A condenser for solvent vapour hangs beside a bench instrument, and this part carries it from a bracket. With the condenser's axis and the top of its head as datum, the head is 84 square with four M5 bolts on a square of 67 and a nozzle with a 10 mm thread rising from its middle; the bracket's upright face, 56 wide, lies 52 to the right, with M5 screws 13.5 and 55.5 below the datum, and the cup's flange below the head reaches 42 from the axis. Full of liquid the condenser weighs about 0.7 kg, drips of water and ethanol are normal, and the yearly number is 2,000.

Four bolts on top and two screws at the side call for an angle, and one bend in a 2.5 mm sheet makes it. Stainless 304 needs no coating where solvent drips.

The top is a square of 84 with 5 mm corners, the same outline as the head, and it spreads the bolts' pull over the plastic below. A hole of 11 lets the nozzle's thread through to the head. From there a strip 64 wide runs to the right and turns down, with its outer face at 52.

The upright passes the cup's flange with 7.5 mm to spare, room for the nuts on the bracket screws. The weight acts about 50 mm from the bend: 7 × 50 = 350 N mm, on a section of 64 × 2.5, is 5 MPa. The thickness therefore serves knocks and handling more than weight.

The part in CadQuery (millimetres):

```python
"""Condenser plate. z = 0 is the underside."""

import cadquery as cq

trap_x = -231
trap_z = 143.5
trap_side = 84
trap_pitch = 67
trap_chamfer = 5
plate_t = 2.5
bracket_x = -179
bracket_bolts = (88, 130)
trap_bolts = [(x * trap_pitch / 2, y * trap_pitch / 2) for x in (-1, 1) for y in (-1, 1)]

x = bracket_x - trap_x - plate_t / 2
inner = x - plate_t / 2
outer = x + plate_t / 2
bend = inner - plate_t
bottom = bracket_bolts[0] - 10 - trap_z

plate = (
    cq.Workplane("XY")
    .box(trap_side, trap_side, plate_t, centered=(True, True, False))
    .edges("|Z")
    .chamfer(trap_chamfer)
)

# The inside radius of the bend is one thickness
bracket = (
    cq.Workplane("XZ")
    .moveTo(0, 0)
    .lineTo(bend, 0)
    .tangentArcPoint((inner, -plate_t), relative=False)
    .lineTo(inner, bottom)
    .lineTo(outer, bottom)
    .lineTo(outer, -plate_t)
    .tangentArcPoint((bend, plate_t), relative=False)
    .lineTo(0, plate_t)
    .close()
    .extrude(32, both=True)
)

plate_holes = (
    cq.Workplane("XY")
    .pushPoints(trap_bolts)
    .circle(5.5 / 2)
    .extrude(plate_t)
    .union(cq.Workplane("XY").circle(11 / 2).extrude(plate_t))
)

bracket_holes = (
    cq.Workplane("YZ", origin=(x - 2, 0, 0))
    .pushPoints([(0, z - trap_z) for z in bracket_bolts])
    .circle(5.5 / 2)
    .extrude(4)
)

result = plate.union(bracket).cut(plate_holes).cut(bracket_holes)
```
